A servo motor's stator core is a 45 mm pack of thin sheets; this is one sheet. All radii are from the shaft axis.

- The 10-pole rotor is 43 mm across and needs a 0.5 mm running gap.
- Twelve coils, one per tooth, each about 29 mm² in section per side. A winding needle needs a 2 mm lane between neighbours, and each slot also takes a 0.25 mm liner and a wedge.
- The pack is held in an aluminium housing, bore 74 K6, which reaches 100 °C. Peak torque is 7.16 N m.
- A 3 mm guide pin in the housing, at the top, reaches in to radius 35.5.
- At the bottom, an insulator's tongue 4.2 mm wide lies from radius 35.4 outward.
- The pack must leave the press as one piece.
- 2.7 million sheets a year.

At 2.7 million a year a progressive die is the only sensible tool, so everything lies in one flat outline: 0.5 mm M400-50A, 90 sheets to the pack.

The bore is 44 mm, for the running gap. The outside is 74.1 mm, to shrink into the 74 mm housing. Heating by 80 K takes back about 0.07 mm, so the pin's groove at the top serves as a key as well as a guide.

Teeth are 5.6 mm wide with parallel sides. Each tooth's flux splits two ways in the rim, so the rim needs half that width; behind the middle of a slot it has 2.9 mm, and beside the pin's groove 2.8 mm. Beside the tongue's wider and deeper groove it has only 2.4 mm, a seventh short; that neck is short and lies at one tooth only, but it saturates first. The slots come to about 97 mm², enough for two coils, the lane, liner and wedge. Their 2.5 mm mouths admit the needle.

Six half-sheared pegs, 1.5 mm across, lock each sheet to the next. They sit at tooth roots, at radius 34, where the iron is widest. With pegs in every sheet, each pack would also lock to the next one in the die. So in the top sheet of each pack, one in 90, the die pierces the six places right through, 1.5 mm across: its neighbour's pegs still hold it, and the packs come apart.

The tongue's groove has its floor at radius 35.3 and corner rounds of 0.2 mm. With the pin's groove's floor, at radius 35.4, the tongue would have no play, and 0.3 mm rounds there would foul its square edges by 0.06 mm.

The part in FreeCAD (millimetres):

```python
"""Stator lamination."""

import math
import FreeCAD as App
import Part
from FreeCAD import Vector

SHEET = 0.5
SLOTS = 12
PEG_D, PEG_HIGH, PEG_PRESS, STATOR_PEG_RADIUS = 1.5, 0.25, 0.02, 34  # half-sheared pegs lock each sheet to the next in the die
STATOR_D, STATOR_BORE, STATOR_SHRINK = 74, 44, 0.1  # in a K6 seat; the housing outgrows the iron by 0.07 at 100 C
PIN_D = 3
PIN_PLAY = 0.1
PIN_GROOVE_DEPTH = 1.6
TONGUE_WIDTH = 4.2
TOOTH_WIDTH, SLOT_MOUTH, SLOT_NEAR, SLOT_FLOOR, SLOT_CORNER, SLOT_FLOOR_R = 5.6, 2.5, 23.2, 33.2, 0.5, 7  # the floor is square to each tooth


def polar(radius, angle):
    return radius * math.cos(math.radians(angle)), radius * math.sin(math.radians(angle))


def pattern(radius, first, count):
    return [polar(radius, first + 360 / count * k) for k in range(count)]


STATOR_PEGS = pattern(STATOR_PEG_RADIUS, 0, SLOTS // 2)


def outline(corners):
    """A face through corners (x, y), or (x, y, radius) where they are rounded."""
    points, turns = [Vector(c[0], c[1], 0) for c in corners], []
    for k, corner in enumerate(corners):
        here = points[k]
        back, on = (points[k - 1] - here).normalize(), (points[(k + 1) % len(points)] - here).normalize()
        radius, half = corner[2] if len(corner) == 3 else 0, back.getAngle(on) / 2
        reach, bulge = radius / math.tan(half), radius / math.sin(half) - radius
        turns.append([here + back * reach, here + (back + on).normalize() * bulge, here + on * reach] if radius else [here])
    edges = []
    for turn, following in zip(turns, turns[1:] + turns[:1]):
        if len(turn) == 3:
            edges.append(Part.Arc(*turn).toShape())
        edges.append(Part.LineSegment(turn[-1], following[0]).toShape())
    return Part.Face(Part.Wire(edges))


def turned_by(corners, angle):
    c, s = polar(1, angle)
    return [(x * c - y * s, x * s + y * c, *radius) for x, y, *radius in corners]


HALF_PITCH = math.pi / SLOTS
GROOVE_RADIUS = STATOR_D / 2 - PIN_GROOVE_DEPTH


def slot_half(x, inset=0):
    """Half the width of a slot at x along its middle line."""
    return x * math.tan(HALF_PITCH) - (TOOTH_WIDTH / 2 + inset) / math.cos(HALF_PITCH)


def slot_wall(inset=0):
    """One side of a slot that lies along +x, from under the tooth's tip to the middle of the floor."""
    near, floor = SLOT_NEAR + inset, SLOT_FLOOR - inset
    root = floor * math.cos(HALF_PITCH) + (TOOTH_WIDTH / 2 + inset) * math.sin(HALF_PITCH)
    return [(near, slot_half(near, inset), SLOT_CORNER - inset), (root, slot_half(root, inset), SLOT_CORNER - inset), (floor / math.cos(HALF_PITCH), 0, SLOT_FLOOR_R - inset)]


def both_sides(half):
    return half + [(x, -y, *radius) for x, y, *radius in half[::-1] if y]


def slot_corners():
    """A slot with its mouth, which reaches into the bore."""
    return both_sides([(STATOR_BORE / 2 - 1, SLOT_MOUTH / 2), (SLOT_NEAR, SLOT_MOUTH / 2, 0.3), *slot_wall()])[::-1]


def slots():
    slot = outline(slot_corners())
    return [slot.rotated(Vector(0, 0, 0), Vector(0, 0, 1), 180 / SLOTS + 360 / SLOTS * k) for k in range(SLOTS)]


def rim_grooves():
    """The pin's groove on top, and a wider one underneath for the insulators' tongues, which begin at GROOVE_RADIUS and have square edges."""
    groove = lambda half, floor, r: [(floor, -half, r), (STATOR_D / 2 + 1, -half, r), (STATOR_D / 2 + 1, half, r), (floor, half, r)]
    places = ((PIN_D, GROOVE_RADIUS, 0.3, 90), (TONGUE_WIDTH, GROOVE_RADIUS - PIN_PLAY, 0.2, 270))
    return [turned_by(groove(width / 2 + PIN_PLAY, floor, r), angle) for width, floor, r, angle in places]


def interlocked(sheet, pegs):
    """One sheet, with a peg above and a pit below at each place."""
    pits = [Part.makeCylinder(PEG_D / 2, PEG_HIGH, Vector(x, y, 0)) for x, y in pegs]
    studs = [Part.makeCylinder((PEG_D + PEG_PRESS) / 2, PEG_HIGH, Vector(x, y, SHEET)) for x, y in pegs]
    return sheet.cut(pits).fuse(studs).removeSplitter()


sheet = Part.makeCylinder((STATOR_D + STATOR_SHRINK) / 2, SHEET)
sheet = sheet.cut(Part.makeCylinder(STATOR_BORE / 2, SHEET))
openings = slots() + [outline(groove) for groove in rim_grooves()]
sheet = sheet.cut([opening.extrude(Vector(0, 0, SHEET)) for opening in openings])

result = interlocked(sheet, STATOR_PEGS)
Part.show(result)
```
